The oil level in a diffusion pump's boiler is read through a round window at the end of a short pipe. This flange carries the glass. Distances are from the pump's axis, along the pipe.

- The steel pipe is 101.6 mm outside, 90.2 bore, and ends at 341.
- A steel cover, 150 mm across and 8 thick, lies with its back at 360. Six M6 x 20 screws on a 133 mm circle hold it, one of them at the top. It must stop on metal, so that tightening can't break the glass.
- Glass: 110 mm across, 9.5 thick. A graphite gasket between it and the cover is 1.3 thick when pressed.
- An O-ring, 94.8 mm inside with 3.53 cord, seals the glass on the pump's side. Squeeze it 20 to 28%.
- Hot silicone oil and vacuum inside, 1 bar outside.
- 150 a year.

The glass must be sealed without being clamped hard. I let it into a recess 11 mm deep, while glass and gasket together take 10.8. The cover therefore stops on the flange, and 0.2 mm stays free under the glass.

The O-ring's groove is 2.6 mm deep in the recess's floor. With the 0.2 mm gap the cord is squeezed (3.53 − 2.8) / 3.53 = 21%. When vacuum pulls the glass down on the floor, that becomes 26%. The recess is 111 mm across, 0.5 a side round the glass.

The flange is turned from thick mild steel tube, which welds to the pipe. It is 22 mm thick, so it reaches 3 mm over the pipe's end in a socket with 0.2 mm a side. The recess and groove are turned after that weld, because its heat would distort them.

The screws reach 12 mm in. Their holes are threaded for 14 mm and drilled to 16, which leaves 6 mm of steel behind them.

CAD program (CadQuery, mm):

```python
"""Sight flange. z runs along the pipe, away from the pump, and is 0 at the flange's back, 338 from the pump's axis; y is up."""

import cadquery as cq

WELD_GAP = 0.2
NECK_D, NECK_BORE, NECK_SOCKET = 101.6, 90.2, 3
SIGHT_D = 150
SIGHT_T = 22
SIGHT_BOLTS = (133, 6, 6.6)
RECESS_D = 111
RECESS_DEEP = 11
SIGHT_TAP = 14
GLASS_GROOVE = (94.8, 4.9, 2.6)


def bolt_circle(plane, circle, count, *_):
    """Holes that straddle the x axis."""
    return plane.polarArray(circle / 2, 180 / count, 360, count)


inside, wide, deep = GLASS_GROOVE
piece = (
    cq.Workplane("XY")
    .circle(SIGHT_D / 2)
    .circle(NECK_BORE / 2)
    .extrude(SIGHT_T)
    .faces("<Z")
    .workplane()
    .hole(NECK_D + 2 * WELD_GAP, NECK_SOCKET)
    .faces(">Z")
    .workplane()
    .hole(RECESS_D, RECESS_DEEP)
)
piece = (
    piece.faces(">Z")
    .workplane(offset=-RECESS_DEEP)
    .circle(inside / 2 + wide)
    .circle(inside / 2)
    .cutBlind(-deep)
)
piece = bolt_circle(piece.faces(">Z").workplane(), *SIGHT_BOLTS).hole(6, SIGHT_TAP)
piece = bolt_circle(piece.faces(">Z").workplane(), *SIGHT_BOLTS).hole(5, SIGHT_TAP + 2)

result = piece
```
